One shaft turns both belt spools of a plating hoist, so that its lift beam stays level. From the hoist's middle, self-aligning 45 mm bearings sit at ±1481 mm, belts pull down with 1.69 kN each at ±1385 mm, spool hubs (bore 45.05 mm) have 12 mm cross holes at ±1340 mm, and the gearbox's hollow shaft (bore 45.03 mm) has one at +1699 mm; an upright closes the left end at −1509 mm and a cover the right at +1716 mm. The gearbox gives 264 N m at full load and trips at 600 N m, our lathe and mill take 1.5 m, the air is acid, and 20 are needed a year.

At over 3 m this shaft fits neither lathe nor mill, so it can have no steps and no keyseats. I take 45 mm bright C45 bar, whose drawn surface fits bearings, spools and gearbox as it is, and saw it to 3219 mm.

Torque passes through 12 mm cross pins, in holes 166, 2846 and 3205 mm from the left end. At the 600 N m trip, the gearbox pin carries 600 / 0.045 = 13 kN in each shear plane.

Stiffness matters more than strength. The far spool's 132 N m twists the 2680 mm between spools by 0.011 rad, so one belt lags by about 0.9 mm at a 78 mm winding radius.

The belts bend the shaft by 1.69 kN × 96 mm = 162 N m, and its own 40 kg adds 134 N m at the middle: 33 MPa together. It sags several millimetres, which the self-aligning bearings accept. The left end is closed, so the shaft goes in from the right, and its middle must pass through the right bearing and the 45.05 mm bore of the right spool. Paint adds some 0.2 mm to the diameter and would jam there, so the shaft goes in bare and is painted between its seats once it is in place.

CAD program (build123d, mm):

```python
"""Winding shaft, along Z from its left end, which lies 1506 mm left of the hoist's middle."""

import math
from types import SimpleNamespace as Sizes
from build123d import *

EX, EY, EZ = Vector(1, 0, 0), Vector(0, 1, 0), Vector(0, 0, 1)
STANDING = (Align.CENTER, Align.CENTER, Align.MIN)
PLATE_T = 6
SLIP = 0.03


def round_bar(d):
    return {"type": "round", "d": d}


RAIL_X = 1600
CARRIAGE_W = 160
CARRIAGE_IN = RAIL_X - CARRIAGE_W / 2
PORTAL_GAP = 5  # between each upright and the carriage beside it
WEB_OUT = CARRIAGE_IN - PORTAL_GAP
WEB_IN = WEB_OUT - PLATE_T
WIND_D = 45
WIND_PIN = 12
BELT_X = 1385
CORE_W = 54
CHEEK_T = 5
BOSS_L = 26
SPOOL_MID = BOSS_L + CHEEK_T + CORE_W / 2
SPOOL_PIN_X = BELT_X - SPOOL_MID + BOSS_L / 2
ARM_T = 8
ARM_GAP = 32
LIFT = Sizes(name="Lift", ratio=60, centres=90, half=100, width=130, face=135, bore=WIND_D + SLIP, hub=60, worm=40, barrel=90, pcd=130, screw=10,
             anchor=(-105, 135), motor=176, body=225, cowl=110, rotor=88, shaft=24, newton_metres=400, kg=(8.0, 4.5, 1.0, 13.0, 5.0, 3.6, 0.5))
HUB_NOSE = 28
LIFT_GEAR_X = WEB_OUT + ARM_GAP + ARM_T + LIFT.width / 2
GEAR_PIN_X, WIND_START = LIFT_GEAR_X + (LIFT.width + HUB_NOSE) / 2, 3 - WEB_IN
WIND_L = GEAR_PIN_X + HUB_NOSE / 2 - WIND_START


def at(x, y, z, axis=EZ, across=None):
    """The place whose Z lies along axis and whose X lies along across."""
    if across is None:
        across = EY if abs(axis.X) > 0.99 else EX
    return Plane((x, y, z), x_dir=across, z_dir=axis).location


def rods(d, length, way, spots, mode=Mode.ADD):
    """Cylinders that start at the spots and run along way."""
    with Locations(*[at(*spot, way) for spot in spots]):
        Cylinder(d / 2, length, align=STANDING, mode=mode)


def holes(d, depth, way, spots):
    rods(d, depth, way, spots, Mode.SUBTRACT)


def section(stock):
    """The cross-section of a stock bar or tube."""
    s = Sizes(**stock)
    with BuildSketch() as shape:
        if s.type == "box":
            RectangleRounded(s.w, s.h, s.r)
            RectangleRounded(s.w - 2 * s.wall, s.h - 2 * s.wall, s.r - s.wall, mode=Mode.SUBTRACT)
        elif s.type == "tube":
            Circle(s.d / 2)
            Circle(s.d / 2 - s.wall, mode=Mode.SUBTRACT)
        elif s.type == "round":
            Circle(s.d / 2)
        elif s.type == "rect":
            Rectangle(s.w, s.h)
        elif s.type == "channel":
            Rectangle(s.w, s.h, align=(Align.CENTER, Align.MIN))
            with Locations((0, s.wall)):
                Rectangle(s.w - 2 * s.wall, s.h, align=(Align.CENTER, Align.MIN), mode=Mode.SUBTRACT)
        elif s.type == "angle":
            Polygon((0, 0), (s.w, 0), (s.w, s.wall), (s.wall, s.wall), (s.wall, s.h), (0, s.h), align=None)
        else:
            Polygon(*s.outline, align=None)
    return shape.sketch


def sawn(stock, length, start=0, end=0):
    """A length of stock along Z from 0, with its ends mitred about Y."""
    over = 2 * stock.get("w", 0)
    with BuildPart() as bar:
        extrude(Pos(0, 0, -over * bool(start)) * section(stock), length + over * (bool(start) + bool(end)), dir=EZ)
        for z, mitre, keep in ((0, start, Keep.TOP), (length, end, Keep.BOTTOM)):
            if mitre:
                split(bisect_by=Plane((0, 0, z), z_dir=(-math.tan(math.radians(mitre)), 0, 1)), keep=keep)
    return bar.part


with BuildPart() as piece:
    add(sawn(round_bar(WIND_D), WIND_L))
    holes(WIND_PIN, WIND_D, EX, [(-WIND_D / 2, 0, x - WIND_START) for x in (-SPOOL_PIN_X, SPOOL_PIN_X, GEAR_PIN_X)])

result = piece.part
```
